An indoor vehicle of up to 270 kg has a flat base plate that needs stiff edges, and a safety edge all round near the floor. This part does both jobs for one half of the vehicle. Datum: the floor, midway between the drive wheels.
- Base plate: 451.5 mm wide, 6.35 mm thick, top at 131.75 mm, ending 416 mm ahead.
- Safety edge rails: 28 mm high, centred 45 mm up, backs 228.8 mm either side and 528.8 mm ahead, with 78.8 mm corner radii. M3 screws: at the sides 110, 245, 380 and 433 mm ahead; at the end 40 and 115 mm either side.
- Seen from the front, switch leads of 4 mm pass at 405 mm ahead on the right and 136 mm right on the end.
- A 150 mm drive wheel must come out sideways at the datum.
- Beyond the base plate a nose cover begins 67 mm above the floor.
- End plate, welded inside the band under the nose: 451.3 mm wide, 4.76 mm thick, top at 67 mm, from 430 to 525.7 mm ahead. It carries the nose, a scanner and the guide sensor, and only this part holds it.
- Contact at 0.2 m/s: about 5 J.
- 120 a year, dry indoor use.

The rails need one continuous band round the end, and the base plate needs depth at its edges. One strip of 3.04 mm S235 gives both: laser cut, both corners rolled to 75.75 mm inside, then welded.

Along the base plate the sides are 106.75 mm high, from 25 mm above the floor to the plate's top. Two such walls have 2 x 3.04 x 106.75³/12 = 616,000 mm⁴, some 64 times the flat plate's own stiffness. Ahead of the plate the band drops to 42 mm, which leaves the room above it to the nose. The end plate, welded in flush with the band's top edge, ties its two sides together there and backs it against a blow.

Each side stops 80 mm from the axle. With the matching half behind, this leaves 160 mm for the 150 mm wheel.

Twelve M3 holes for the rails are tapped after welding, straight into the sheet, which gives six turns of thread. Two 8 mm holes take grommets for the switch leads.

CAD program (CadQuery, mm):

```python
"""Apron. The front half of the band that stiffens the base plate and carries the bumper; the drive wheels come out between the halves.
z = 0 is its lower edge, 25 above the floor; x = y = 0 is midway between the drive wheels, and ahead is -y."""

import cadquery as cq

SKIN = 1.21
APRON_T = 3.04
PLATE_T = 6.35
CASTOR_H = 100
LENGTH, WIDTH, CORNER_R = 1060, 460, 80
HALF_L, HALF_W = LENGTH / 2, WIDTH / 2
SILL_Z = 67
FRAME_X = HALF_W - SKIN
BUMPER_Z = 45
SIDE_CHANNEL_SCREWS, END_CHANNEL_SCREWS, LEG_SCREW_Y = (-380, -245, -110, 110, 245, 380), (-115, -40, 40, 115), 433
SIDE_LEAD, END_LEAD = -405, 136  # where the ribbon switches' leads go in
ROCKER_ROOM = 25.4
BASE_Z = CASTOR_H + ROCKER_ROOM
BASE_TOP = BASE_Z + PLATE_T
BASE_Y = 416
APRON_Z = 25
WHEEL_DOOR = 80
SMALL_GROMMET_HOLE = 8
SIDES = (1, -1)


def block(half_x, front, r):
    """A block from the wheel door to front, as high as the band, with its front corners rounded to r."""
    return (
        cq.Workplane("XY", origin=(0, -front, 0))
        .box(2 * half_x, front - WHEEL_DOOR, SILL_Z - APRON_Z, centered=(True, False, False))
        .edges("|Z and <Y")
        .fillet(r)
    )


x = FRAME_X - APRON_T / 2
level, face = BUMPER_Z - APRON_Z, HALF_L - SKIN
screws_y = [at for at in SIDE_CHANNEL_SCREWS if at < 0] + [-LEG_SCREW_Y]

band = block(FRAME_X, face, CORNER_R - SKIN).cut(
    block(FRAME_X - APRON_T, face - APRON_T, CORNER_R - SKIN - APRON_T)
)
cheeks = (
    cq.Workplane("XY")
    .pushPoints([(s * x, -(BASE_Y + WHEEL_DOOR) / 2) for s in SIDES])
    .box(APRON_T, BASE_Y - WHEEL_DOOR, BASE_TOP - APRON_Z, centered=(True, True, False))
)

side_screws = cq.Workplane("YZ").pushPoints([(at, level) for at in screws_y]).circle(3 / 2).extrude(HALF_W, both=True)
end_screws = cq.Workplane("XZ").pushPoints([(at, level) for at in END_CHANNEL_SCREWS]).circle(3 / 2).extrude(HALF_L)
side_lead = cq.Workplane("YZ").center(SIDE_LEAD, level).circle(SMALL_GROMMET_HOLE / 2).extrude(HALF_W)
end_lead = cq.Workplane("XZ").center(END_LEAD, level).circle(SMALL_GROMMET_HOLE / 2).extrude(HALF_L)

result = band.union(cheeks).cut(side_screws).cut(end_screws).cut(side_lead).cut(end_lead)
```
